Spinning at 27,000 rpm, clockwise seen from the inlet, this part must pump 2,200 l/s of nitrogen from a 286 mm throat through nine fixed vane rows, then drag it down a grooved stator of 201.8 mm bore. Heights are from the shaft's flange face, which has a 24.08 mm spigot, 19 high, and six M6 threads on 42: vane rows 4 high begin at −120, −107, −94, −81 and −68, 7 high at −55 and −34, 13 high at −13 and 23, and the grooves span −197 to −128. A bearing column, 118 across to −29, where its edge has a 3 mm chamfer, and 87 across above, ends with its screw heads at −12, and purge gas must flow fast round it; a balance plate, 60 across and 4 thick, goes on the spigot's end. The part meets chlorine, fluorine and hydrogen bromide at up to 120 °C; 500 are made yearly.

Blades must move about as fast as the molecules: at a radius of 141.5 mm the tips reach 400 m/s. The 200 mm drum then bears about ρv² = 2,760 × 283² = 221 MPa, against about 630 in steel. Aluminium 2618 keeps its strength at 120 °C. A forged billet is turned into a bell with nine discs, which are five-axis milled into blades, and nickel plated.

The top row has 16 steep blades on a hub of only 45 mm radius, which opens 565 cm² to the gas; the next has 24. Below, two rows of 40 and five of 48 lie flatter and overlap, for compression. All blades are twisted, since a tip moves faster than a root.

The bell's 120 mm bore leaves 1 mm round the column, which keeps the purge gas fast. A 15 mm web carries the bell on the shaft. Its 24 mm bore is shrunk on the spigot, 0.08 mm tight, so that it stays centred when heat and speed widen it.

The part in CadQuery (millimetres):

```python
"""Rotor, inlet end up. The shaft's flange face, from which the brief's heights run, lies at z = 305."""

import math
import cadquery as cq

CLEAR = {3: 3.4, 4: 4.5, 5: 5.5, 6: 6.6, 8: 9, 10: 11, 12: 13}


class Stage:
    def __init__(self, stator, row, gap, hub_r, blades, leans, thicknesses):
        self.stator, self.row, self.gap = stator, row, gap
        self.hub_r, self.blades = hub_r, blades
        self.leans, self.thicknesses = leans, thicknesses


def spaced(count, start=0):
    return [start + 360 * k / count for k in range(count)]


LOWER = Stage(4, 5, 2, 92, 48, (23, 15), (1.2, 0.7))
MIDDLE = Stage(7, 9, 2.5, 75, 40, (36, 22), (1.4, 0.7))
UPPER = Stage(13, 18, 2.5, 56, 24, (50, 32), (1.6, 0.8))
TOP = Stage(13, 24, 2.5, 45, 16, (48, 35), (1.8, 0.8))
STAGES = [LOWER] * 5 + [MIDDLE] * 2 + [UPPER, TOP]
STACK_Z = 185
TIP_R = 141.5
RIB = 4


def stage_height(stage):
    return stage.stator + stage.row + 2 * stage.gap


STAGE_Z = [STACK_Z + sum(map(stage_height, STAGES[:k])) for k in range(len(STAGES))]
ROW_Z = [z + stage.stator + stage.gap for stage, z in zip(STAGES, STAGE_Z)]
DRUM_R = 100
DRAG_Z = 108
WEB_Z, WEB_T, ROTOR_TOP = 305, 15, ROW_Z[-1] + TOP.row
SPIGOT_R = 12
SCREW_M, SCREW_R, SCREW_COUNT = 6, 21, 6
COLUMN_SHOULDER_Z = 276
COLUMN_R = 59
BOSS_R = 43.5
PURGE_GAP = 1


def section(outside, inside):
    """The half section of a turned piece."""
    points = outside + inside[::-1]
    sketch = cq.Sketch().polygon([p[:2] for p in points + points[:1]])
    for r, z, radius in [p for p in points if len(p) == 3]:
        sketch = sketch.vertices(cq.selectors.NearestToPointSelector((r, z, 0))).fillet(radius).reset()
    return sketch


def straight(r, z0, z1):
    return [(r, z0), (r, z1)]


def blade_section(stage, x):
    """A blade's section at x; its top edge leads as the rotor turns clockwise from above."""
    share = (x - stage.hub_r) / (TIP_R - stage.hub_r)
    ends = [
        (stage.row / 2 / math.tan(math.radians(lean)), t / 2 / math.sin(math.radians(lean)))
        for lean, t in zip(stage.leans, stage.thicknesses)
    ]
    run, half = (root + share * (tip - root) for root, tip in zip(*ends))
    return cq.Wire.makePolygon(
        [
            cq.Vector(x, run - half, 0),
            cq.Vector(x, run + half, 0),
            cq.Vector(x, half - run, stage.row),
            cq.Vector(x, -half - run, stage.row),
        ],
        close=True,
    )


def blade(stage):
    """One tapered and twisted blade along x."""
    loft = cq.Solid.makeLoft([blade_section(stage, x) for x in (stage.hub_r - RIB, TIP_R + 1)], True)
    tip = cq.Workplane("XY").circle(TIP_R).extrude(stage.row)
    return cq.Workplane(obj=loft).intersect(tip).solids().val()


ROW_TOP = {stage: z + stage.row for stage, z in zip(STAGES, ROW_Z)}
HUB_Z = [STACK_Z - LOWER.gap, *ROW_TOP.values()]
ROTOR_HUB = straight(DRUM_R, DRAG_Z, HUB_Z[0]) + [
    point for stage, z in zip(ROW_TOP, HUB_Z) for point in straight(stage.hub_r, z, ROW_TOP[stage])
]
DRUM_T, BELL_FILLET, CUP_R = 7, 10, 33
BELL_R, BELL_Z, BELL_NECK_R = COLUMN_R + PURGE_GAP, COLUMN_SHOULDER_Z + 2, BOSS_R + 1.5  # the narrow gap round the column keeps the purge gas fast
ROTOR_INSIDE = [
    (DRUM_R - DRUM_T, DRAG_Z), (DRUM_R - DRUM_T, 160, BELL_FILLET), (74, 182, BELL_FILLET), (74, 205, BELL_FILLET),
    (BELL_R, 228, BELL_FILLET), (BELL_R, BELL_Z, 6), (BELL_NECK_R, BELL_Z), (BELL_NECK_R, WEB_Z, 8),
    *straight(SPIGOT_R, WEB_Z, WEB_Z + WEB_T), (CUP_R, WEB_Z + WEB_T, 2), (CUP_R, ROTOR_TOP),
]

blades = {stage: blade(stage) for stage in ROW_TOP}
rows = cq.Workplane("XY").newObject(
    [
        blades[stage].moved(cq.Location(cq.Vector(0, 0, z), cq.Vector(0, 0, 1), a))
        for stage, z in zip(STAGES, ROW_Z)
        for a in spaced(stage.blades)
    ]
)
screw_holes = (
    cq.Workplane("XY", origin=(0, 0, WEB_Z))
    .polarArray(SCREW_R, -90, 360, SCREW_COUNT)
    .circle(CLEAR[SCREW_M] / 2)
    .extrude(WEB_T)
)

result = (
    cq.Workplane("XZ")
    .placeSketch(section(ROTOR_HUB, ROTOR_INSIDE))
    .revolve(360, (0, 0, 0), (0, 1, 0))
    .cut(screw_holes)
    .union(rows)
)
```
